A balancing cube with 150 mm edges has three upper faces. Two carry a circuit board inside; the third stays empty. One plate design should serve all three, so three are made a year.

From the face's centre:
- M3 threads in the corner blocks at (±65.3, ±65.3), at the bottom of seats 3 mm deep.
- The blocks' lips, 3.85 mm wide, cover the sides x = ±75. Along y = ±75 they run 11 mm from each corner and fade out by 15 mm.
- This plate forms the cube's edges at y = ±75. Other plates form those at x = ±75.
- Boards are 95 mm square (one has an ear as well), with 3.2 mm holes at (±42.5, ±42.5), and sit on 6 mm round spacers.
- The heavier board holds a 210 g battery.
- Hands must reach plugs and switches through the face, and viewers must see in.
- Nothing may stand out from the cube's face.

Access and a clear view rule out a closed panel. The plate is an hourglass: two edge bars joined by crossed braces, all 4 mm wide, with the sides left open. At three plates a year it is milled from 3 mm aluminium 7075 sheet, which fills the corner seats to the cube's surface.

The braces run at about 40° and pass right beside the board holes. Each hole therefore needs only a round lug of 4.2 mm radius on the brace, blended in with 4 mm radii, and no extra crossbar. The lug is wider than the 6 mm spacer and leaves about 0.75 mm of metal round the 6.3 mm countersink at the surface.

All eight holes are countersunk from outside, so the screw heads lie flush. The ears at the corners follow the blocks' lips with 0.15 mm of play. The windows have 10 mm corner radii, which suit an ordinary end mill. On the empty face the four lugs stay unused, the price of having a single design.

CAD program (CadQuery, mm):

```python
"""Face plate."""

import math
import cadquery as cq

EDGE = 150
HALF = EDGE / 2
PLATE_T = 3
BAR_W = 4
BRACE_W = 4
BRACE_START = 0.7
BREAK = 0.3
CORNER = 15
CORNER_LIP = 4
SEAT_R = 5
CORNER_SCREW = 9.7
WINDOW_R = 10
WINDOW_CUT = 122.5
LUG_R = 4.2
LUG_BLEND = 4
M3_CLEAR = 3.4
M3_SINK = 6.3
BOARD_HOLES = 85
BRACE_END = (HALF - CORNER_LIP, HALF - CORNER)
BRACE_SLOPE = (BRACE_END[1] - BRACE_START) / BRACE_END[0]
BRACE_RISE = BRACE_START + BRACE_W * math.hypot(1, BRACE_SLOPE)


def square(side):
    return [(x * side / 2, y * side / 2) for x, y in ((1, 1), (-1, 1), (-1, -1), (1, -1))]


CORNER_HOLES = square(EDGE - 2 * CORNER_SCREW)
LUG_HOLES = square(BOARD_HOLES)


def both_ends(tool):
    return tool.union(tool.rotate((0, 0, 0), (0, 0, 1), 180))


def plate_blank():
    """An hourglass with a bar along the top and the bottom, and an ear for each corner block."""
    lip, end = BRACE_END
    notch = CORNER_LIP * math.sqrt(0.5)
    blank = (
        cq.Workplane("XY")
        .lineTo(0, HALF)
        .lineTo(end, HALF)
        .threePointArc((end + CORNER_LIP - notch, HALF - notch), (end + CORNER_LIP, lip))
        .lineTo(lip - SEAT_R, lip)
        .tangentArcPoint((lip, lip - SEAT_R), relative=False)
        .lineTo(lip, 0)
        .close()
        .extrude(PLATE_T)
        .mirror("YZ", (0, 0, 0), union=True)
        .mirror("XZ", (0, 0, 0), union=True)
    )
    bay = (
        cq.Workplane("XY")
        .polyline([(lip, end), (-BRACE_START / BRACE_SLOPE, 0), (lip, -end)])
        .close()
        .extrude(PLATE_T)
        .edges("|Z")
        .edges("<X")
        .fillet(WINDOW_R)
    )
    return blank.cut(both_ends(bay))


def window():
    """The opening between two braces and a bar."""
    top = HALF - BAR_W
    side = (WINDOW_CUT - BRACE_RISE) / (1 + BRACE_SLOPE)
    right = [(side, WINDOW_CUT - side), (WINDOW_CUT - top, top)]
    return (
        cq.Workplane("XY")
        .polyline([(0, BRACE_RISE), *right, *[(-x, y) for x, y in reversed(right)]])
        .close()
        .extrude(PLATE_T)
        .edges("|Z")
        .fillet(WINDOW_R)
    )


def is_lug_root(edge):
    x, y = abs(edge.Center().x), edge.Center().y
    return math.dist((x, y), LUG_HOLES[0]) < 1.5 * LUG_R and y < BRACE_SLOPE * x + BRACE_RISE + 0.01


lugs = cq.Workplane("XY").pushPoints(LUG_HOLES[:2]).circle(LUG_R).extrude(PLATE_T)
opening = window().cut(lugs).edges("|Z").filter(is_lug_root).fillet(LUG_BLEND)

plate = plate_blank().cut(both_ends(opening))
plate = plate.faces("|Z").edges().chamfer(BREAK)

result = (
    plate.faces("<Z")
    .workplane(origin=(0, 0, 0))
    .pushPoints(CORNER_HOLES + LUG_HOLES)
    .cskHole(M3_CLEAR, M3_SINK, 90)
)
```
